Please design the adjustable stop that sets where a cylinder's moving plate comes to rest. Distances are from the end face of the cylinder's aluminium body.

The body has an M5 thread, 12.6 mm deep, square to that face and 5.5 mm above the machine plate that the unit lies on. The moving plate must rest at 9 mm, and the user must be able to shift that point out to 14 mm. A polyurethane pad, 8.6 mm in diameter and 3.5 mm thick, sits on the stop's outer end and meets the plate; it needs support over its whole face. A thin M5 nut, 2.5 mm high, locks the setting against the body. Two 8 mm rods run 12.5 mm to either side.

Each landing peaks at 670 N along the axis. The stop is used indoors. Three go into a set, 9,000 a year.

The part is a short screw with a wide, thin head, and 9,000 a year suit cold heading and thread rolling in C10C.

The pad needs a flat of 8.6 mm, so the hexagon is 9 mm across flats. Its corners reach 5.2 mm from the axis and clear the machine plate at 5.5 mm. The head is 2 mm thick. With the 3.5 mm pad that leaves 9 - 2 - 3.5 = 3.5 mm under the head for the 2.5 mm nut. The nut then ends 1 mm from the head, so the thread must be rolled to within 1 mm of it. The usual run-out of up to three pitches, 2.4 mm, would keep the plate from resting at 9 mm.

At full trim the head stands 8.5 mm off the body. I keep 6 mm of the shank in the body there, 5.4 mm of thread and the 0.6 mm point, so the shank is 14.5 mm long. Screwed home it enters 11 mm, within the 12.6 mm available.

A landing puts 670 / 14.2 = 47 MPa on the thread's section. A tapered dimple, 4 mm wide and 0.5 mm deep, centres the pad on the head, and a primer on the blackened steel bonds it.

The model, in build123d:

```python
"""Stopper bolt. z = 0 is the underside of the head, BOLT_OUT off the body's end face when the plate rests at 9 mm; +z points to the plate."""

from build123d import *

M5 = 5
CLOSED_GAP = 9  # plate to body, with the plate on its stopper
BOLT_AF, BOLT_HEAD = 9, 2
TRIM, TRIM_GRIP = 5, 6  # how far a stopper shortens the stroke, and the length, with its point, that it then keeps in the body
TIP_CAP_L = 3.5
TIP_KEY_D, TIP_KEY_L = 4, 0.5  # a dimple in the head keys it
BOLT_OUT = CLOSED_GAP - TIP_CAP_L - BOLT_HEAD  # body to the underside of the head
BOLT_L = BOLT_OUT + TRIM + TRIM_GRIP
HIGH = (Align.CENTER, Align.CENTER, Align.MAX)


def shank(d, length):
    """A threaded shank, down from z = 0, with its point."""
    with BuildPart() as part:
        Cylinder(d / 2, length, align=HIGH)
        chamfer(part.edges().sort_by(Axis.Z)[0], 0.12 * d)
    return part.part


with BuildPart() as bolt:
    with BuildSketch():
        RegularPolygon(BOLT_AF / 2, 6, major_radius=False)
    extrude(amount=BOLT_HEAD)
    add(shank(M5, BOLT_L))
    with Locations((0, 0, BOLT_HEAD)):
        Cone(TIP_KEY_D / 2 - TIP_KEY_L, TIP_KEY_D / 2, TIP_KEY_L, align=HIGH, mode=Mode.SUBTRACT)

result = bolt.part
```
